Please design the frame of a small screw-driven stage. It lies on a host machine's bed; take heights from its underside and widths from its middle.

- Two end plates bolt to its ends, 200 mm apart, each with two M5 screws at ±10 mm, 10 mm up, reaching 13.3 mm in.
- Two hardened 6 mm rods run its full length at ±18.5 mm, 11 mm up. Grooved rollers press them inwards from each side. The rollers' rims turn outside ±20.5 mm.
- A carriage passes 22 mm up.
- The bed's M5 screws hold it from below, in two rows 20 mm apart, anywhere along the length, with nuts for 6 mm slots.

Each roller puts up to 180 N up or down on its rod. A jam pulls 3.3 kN on each plate screw. A version 500 mm longer will follow. We need 1,500 a year, for dry indoor use.

Rods, nuts and screws all want the same section along the whole length, and a longer version is coming, so this is an extrusion in 6063-T6, sawn and milled square at 200 mm.

The section is 40 x 20 mm. That leaves 0.5 mm to the roller rims and 2 mm to the carriage. Each side groove wraps its rod past the middle: the mouth is about 5.6 mm against a 6 mm rod, and the rod stands 1.5 mm out. The rollers press it into the groove, so only the up and down loads reach the lips. They are rolled tight once the rods are in.

Slots 6.2 mm wide and 20 mm apart take the bed's nuts below, with a matching pair on top. Core holes of 4.2 mm come free with the die and are tapped M5, 16 mm deep. At least 1.5 mm of wall stays round the thread. A middle chamber saves metal.

CAD program (CadQuery, mm):

```python
"""Base. z runs along its length from one end and y points up; the origin lies mid-width, 10 mm above the underside."""

import cadquery as cq

STROKE = 100  # the unit; 600 gives the type SFU1204-600MM, in which only base, rods and screw are longer
EDGE = 0.3  # break on small edges
BASE_W, BASE_H, BASE_R = 40, 20, 1
BASE_L = STROKE + 100
BASE_CELL = 20  # between its slots, and between its core holes
BASE_CORE = 4.2  # core hole for M5
BASE_THREAD_L = 16
SLOT_OPEN = 6.2
BASE_SLOT = dict(lip=1.6, wide=11, side=2, deep=6)  # takes slot 6 hammer nuts of the 20 series
BASE_VOID = [(2.7, 8.2), (2.7, 5.8), (6, 2.5)]  # a quarter of the middle chamber
PROFILE_R = 0.4  # least radius of an extrusion die
ROD_D, ROD_X, ROD_Z = 6, 18.5, 11  # the lips of the base's side grooves are rolled tight on them
PLATE_SCREW = 5


def mirrored(half):
    """A closed outline from its right half."""
    points = [(-x, y) for x, y in half] + half[::-1]
    return points + points[:1]


def t_slot(lip, wide, side, deep):
    """A profile's slot: its mouth lies on the origin and it reaches down."""
    floor = wide / 2 - (deep - lip - side)
    return mirrored(
        [(SLOT_OPEN / 2, 1), (SLOT_OPEN / 2, -lip), (wide / 2, -lip), (wide / 2, -lip - side), (floor, -deep)]
    )


def chamber(quarter):
    """A profile's middle chamber, mirrored from one quarter."""
    return mirrored(quarter + [(x, -y) for x, y in quarter[::-1]])


def base_section():
    """With its lips closed on the rods."""
    rod_z = ROD_Z - BASE_H / 2
    inner = BASE_W / 2 - BASE_R
    within = cq.selectors.BoxSelector((-inner, -BASE_H, -1), (inner, BASE_H, 1))
    right_lips = cq.selectors.BoxSelector((inner, rod_z - ROD_D / 2, -1), (BASE_W / 2 + 1, rod_z + ROD_D / 2, 1))
    left_lips = cq.selectors.BoxSelector((-BASE_W / 2 - 1, rod_z - ROD_D / 2, -1), (-inner, rod_z + ROD_D / 2, 1))
    return (
        cq.Sketch()
        .rect(BASE_W, BASE_H)
        .push([(side * BASE_CELL / 2, BASE_H / 2) for side in (-1, 1)])
        .polygon(t_slot(**BASE_SLOT), mode="s")
        .reset()
        .push([(side * BASE_CELL / 2, -BASE_H / 2) for side in (-1, 1)])
        .polygon(t_slot(**BASE_SLOT), angle=180, mode="s")
        .reset()
        .polygon(chamber(BASE_VOID), mode="s")
        .reset()
        .vertices(within)
        .fillet(PROFILE_R)
        .reset()
        .vertices("<X or >X")
        .fillet(BASE_R)
        .reset()
        .push([(-ROD_X, rod_z), (ROD_X, rod_z)])
        .circle(ROD_D / 2, mode="s")
        .reset()
        .vertices(left_lips + right_lips)
        .fillet(PROFILE_R)
        .reset()
        .push([(-BASE_CELL / 2, 0), (BASE_CELL / 2, 0)])
        .circle(BASE_CORE / 2, mode="s")
        .reset()
    )


cores = [(side * BASE_CELL / 2, 0) for side in (-1, 1)]

base = cq.Workplane("XY").placeSketch(base_section()).extrude(BASE_L)
for end in (">Z", "<Z"):
    base = (
        base.faces(end)
        .workplane(origin=(0, 0, 0))
        .pushPoints(cores)
        .cskHole(PLATE_SCREW, PLATE_SCREW + 2 * EDGE, 90, BASE_THREAD_L)
    )

result = base
```
